Between a gear motor and the driven wheel of a robotic mower runs a short axle that carries the wheel's 69 N, acting 82.5 mm from the gearbox face, and up to 6.4 N m. From that face outward it meets the motor's 8 mm shaft (22 mm long, with a flat 3 mm from the centre), a 20 × 32 × 7 bearing at 6 to 13, a key opening in the housing at 17.5, a 15 × 32 × 9 bearing at 25 to 34 whose outer ring is stopped on its outer side, a 15 mm lip seal at 36 to 43, and a wheel hub with a 12 mm bore at 67 to 90, driven by a 5 mm cross pin at 72.5 and held by an M6 bolt in the axle's end. It stands in wet grass; 20,000 are needed a year.

Wet grass and a rubbing lip seal call for stainless steel; 303 turns freely. The axle is 84 mm long and ends flush with the hub, so the bolt clamps its washer on steel and not on the wheel.

The inner bearing sits on 20.01 mm against a 23 mm collar. The outer one slides over the 14.92 mm seal surface and presses onto 15.01 mm, against a 19 mm shoulder that touches only its inner ring. Just outside that bearing, 69 N × 48.5 mm = 3.3 N m gives 10 MPa.

The motor shaft enters a socket 8.02 mm wide and 17.5 mm deep. An M6 set screw, in line with the key opening, bears on its flat. At 6.4 N m the screw's tip may see about 3,200 N, so this joint needs a test. The cross pin is sheared at two sections with 6,400 / 11.95 = 536 N each, or 27 MPa.

CAD program (CadQuery, mm):

```python
"""Axle. Its inner end is at z = 0, 6 mm outward from the gearbox face; sizes named _X run from the mower's middle, with that face at 129."""

import cadquery as cq

BEARING_X = 154
BEARING_W = 9
BACK_BEARING_X, BACK_BEARING_W, BACK_SEAT_D = 135, 7, 20.01  # ball bearing 6804, on a seat turned to k6: the pair keeps the wheel's moment off the gearbox
AXLE_X, AXLE_D, COLLAR_D, JOURNAL_X, JOURNAL_D = BACK_BEARING_X, 14.92, 23, 196, 11.95  # h11 under the seal, so that the bearing slides over it
SEAT_D, SHOULDER_D = 15.01, 19  # k6 under the bearing, whose inner ring alone meets the shoulder
MOTOR_SHAFT_D = 8
SOCKET_DEEP = 17.5
SET_SCREW_X = 146.5
SET_SCREW_D = 6
DRIVE_PIN_X = 201.5
DRIVE_PIN_D = 5
END_THREAD_DEEP = 10
WHEEL_X = 191
HUB_FLOOR = 28
AXLE_END_X = WHEEL_X + HUB_FLOOR  # the wheel bolt clamps its washer on the steel


def turned(*outline):
    """A solid of revolution about z from (diameter, z) corners."""
    return cq.Workplane("XZ").polyline([(d / 2, z) for d, z in outline]).close().revolve(360, (0, 0), (0, 1))


def axle_outline():
    """(diameter, distance from the inner end), from the motor outward."""
    collar, journal, end = BEARING_X - AXLE_X, JOURNAL_X - AXLE_X, AXLE_END_X - AXLE_X
    return [(BACK_SEAT_D - 1, 0), (BACK_SEAT_D, 0.5), (BACK_SEAT_D, BACK_BEARING_W), (COLLAR_D, BACK_BEARING_W),
            (COLLAR_D, collar - 1.5), (SHOULDER_D, collar), (SEAT_D, collar), (SEAT_D, collar + BEARING_W), (AXLE_D, collar + BEARING_W + 1),
            (AXLE_D, journal - 1.5), (AXLE_D - 1, journal), (JOURNAL_D, journal), (JOURNAL_D, end - 0.6), (JOURNAL_D - 1.2, end)]


end = AXLE_END_X - AXLE_X
socket = turned((0, -1), (MOTOR_SHAFT_D + 0.02, -1), (MOTOR_SHAFT_D + 0.02, SOCKET_DEEP), (7.8, SOCKET_DEEP), (7.8, SOCKET_DEEP + 1), (0, SOCKET_DEEP + 3.3))
end_thread = turned((0, end + 1), (0, end - END_THREAD_DEEP - 3.5), (5, end - END_THREAD_DEEP - 2), (5, end - END_THREAD_DEEP), (6, end - END_THREAD_DEEP), (6, end + 1))
set_screw = cq.Workplane("YZ", origin=(0, 0, SET_SCREW_X - AXLE_X)).circle(SET_SCREW_D / 2).extrude(COLLAR_D)
drive_pin = cq.Workplane("YZ", origin=(-10, 0, DRIVE_PIN_X - AXLE_X)).circle(DRIVE_PIN_D / 2).extrude(20)

result = (
    turned((0, 0), *axle_outline(), (0, end))
    .cut(socket)
    .cut(end_thread)
    .cut(set_screw)
    .cut(drive_pin)
)
```
